These screws hold the end caps on an air cylinder and also serve as its mounting points: a customer's M6 bolt screws into them from outside, or an M5 bolt passes right through. We use 20,000 a year.

Take the seat under the head as datum. The aluminium cap has a sunk hole 14 mm across and 8.5 mm deep above it, and a 10.5 mm clearance hole through the 6 mm below it. Then comes the aluminium barrel, tapped M10 x 1 for 18 mm and bored on to 21 mm.

The hardest piston impact pulls 2.6 kN on each screw, millions of times. The head must not stand above the cap, and has to be driven from outside. Indoor air, sometimes damp.

At this number a hollow screw is worth heading tools. It is cold formed in 23MnB4, thread rolled, tapped, hardened to class 8.8 and zinc plated.

The 22 mm shank passes 6 mm of cap and puts 16 mm into the barrel, 2 mm short of the end of the thread. The head, 13.5 x 8 mm, sits 0.5 mm below the cap's face.

I set 13 N m, which clamps with 13 / (0.2 × 0.010) = 6.5 kN, over twice the impact. The seat bears on 48 mm², so the cap sees 135 MPa; that limits the torque. Between the outer thread's root and the M6 thread about 32 mm² of steel remains, at 200 MPa.

The drive has to leave the middle open. A T55 lobed socket has 8.05 mm between its hollows, clear of the M6 thread, but leaves only 1.1 mm of wall at its lobes and 0.35 mm at the countersunk rim. The M6 core is 5.15 mm, which passes an M5 bolt.

The model, in build123d:

```python
"""Flange screw. z = 0 is the face under the head."""

from build123d import *

SCREW_D = 10
SCREW_PITCH = 1
SCREW_NECK_D = SCREW_D - 0.65 * SCREW_PITCH
SCREW_SHANK_L = 22
SCREW_THREAD_L = 17
SCREW_HEAD_D = 13.5
SCREW_HEAD_H = 8
SCREW_EDGE = 0.4
SCREW_SEAT_EDGE = 0.2
SCREW_TIP_CHAMFER = 0.8
SOCKET_OUTER_D = 11.35  # hexalobular socket T55, ISO 10664, which leaves the head a narrow rim
SOCKET_INNER_D = 8.05
SOCKET_LOBE_D = 2.2
SOCKET_DEPTH = 5
SOCKET_FLOOR = SCREW_HEAD_H - SOCKET_DEPTH
SOCKET_MOUTH_D = 12
SOCKET_MOUTH_L = 1.8
MOUNT_D = 6  # M6 mounting threads, ISO 21287
MOUNT_CORE_D = 5.15  # passes M5 through bolts: ISO 21287 asks 5.1 at least, and M6 6H allows this core
MOUNT_THREAD_L = 16
FROM_TOP = (Align.CENTER, Align.CENTER, Align.MAX)


def half_section(*points):
    """A closed outline of (diameter, z) points, to be revolved about z; a third number rounds that corner."""
    with BuildSketch(Plane.XZ) as section:
        with BuildLine():
            Polyline(*[(d / 2, z) for d, z, *_ in points], close=True)
        make_face()
        for d, z, radius in (point for point in points if len(point) == 3):
            fillet(section.vertices().sort_by_distance((d / 2, z))[0], radius)
    return section.sketch


def socket():
    """Hexalobular drive: six lobes with round hollows between them."""
    lobe_at = (SOCKET_OUTER_D - SOCKET_LOBE_D) / 2
    along = Vector(1, 0).rotate(Axis.Z, 30).X * lobe_at
    inner, lobe = SOCKET_INNER_D / 2, SOCKET_LOBE_D / 2
    hollow = (inner**2 + lobe_at**2 - 2 * inner * along - lobe**2) / (2 * (lobe + along - inner))
    centre = Vector(inner + hollow, 0).rotate(Axis.Z, 30)
    meet = Vector(lobe_at, 0) + (centre - Vector(lobe_at, 0)).normalized() * lobe
    with BuildSketch() as section:
        with BuildLine():
            for angle in range(0, 360, 60):
                before, after = Vector(meet.X, -meet.Y).rotate(Axis.Z, angle), meet.rotate(Axis.Z, angle)
                ThreePointArc(before, Vector(SOCKET_OUTER_D / 2, 0).rotate(Axis.Z, angle), after)
                ThreePointArc(after, Vector(inner, 0).rotate(Axis.Z, angle + 30), before.rotate(Axis.Z, 60))
        make_face()
    return section.sketch


tip, thread_end = -SCREW_SHANK_L, SCREW_THREAD_L - SCREW_SHANK_L
with BuildPart() as screw:
    revolve(half_section((0, tip), (SCREW_D - 2 * SCREW_TIP_CHAMFER, tip), (SCREW_D, tip + SCREW_TIP_CHAMFER), (SCREW_D, thread_end),
                         (SCREW_NECK_D, thread_end), (SCREW_NECK_D, -SCREW_EDGE), (SCREW_NECK_D + 2 * SCREW_EDGE, 0),
                         (SCREW_HEAD_D - 2 * SCREW_SEAT_EDGE, 0), (SCREW_HEAD_D, SCREW_SEAT_EDGE),
                         (SCREW_HEAD_D, SCREW_HEAD_H - SCREW_EDGE), (SCREW_HEAD_D - 2 * SCREW_EDGE, SCREW_HEAD_H), (0, SCREW_HEAD_H)), Axis.Z)
    extrude(Pos(0, 0, SOCKET_FLOOR) * socket(), SOCKET_DEPTH, dir=(0, 0, 1), mode=Mode.SUBTRACT)
    with Locations((0, 0, SCREW_HEAD_H)):
        Cone(MOUNT_D / 2, SOCKET_MOUTH_D / 2, SOCKET_MOUTH_L, align=FROM_TOP, mode=Mode.SUBTRACT)
    with Locations((0, 0, SOCKET_FLOOR)):
        Hole(MOUNT_CORE_D / 2)
        Cylinder(MOUNT_D / 2, MOUNT_THREAD_L, align=FROM_TOP, mode=Mode.SUBTRACT)

result = screw.part
```
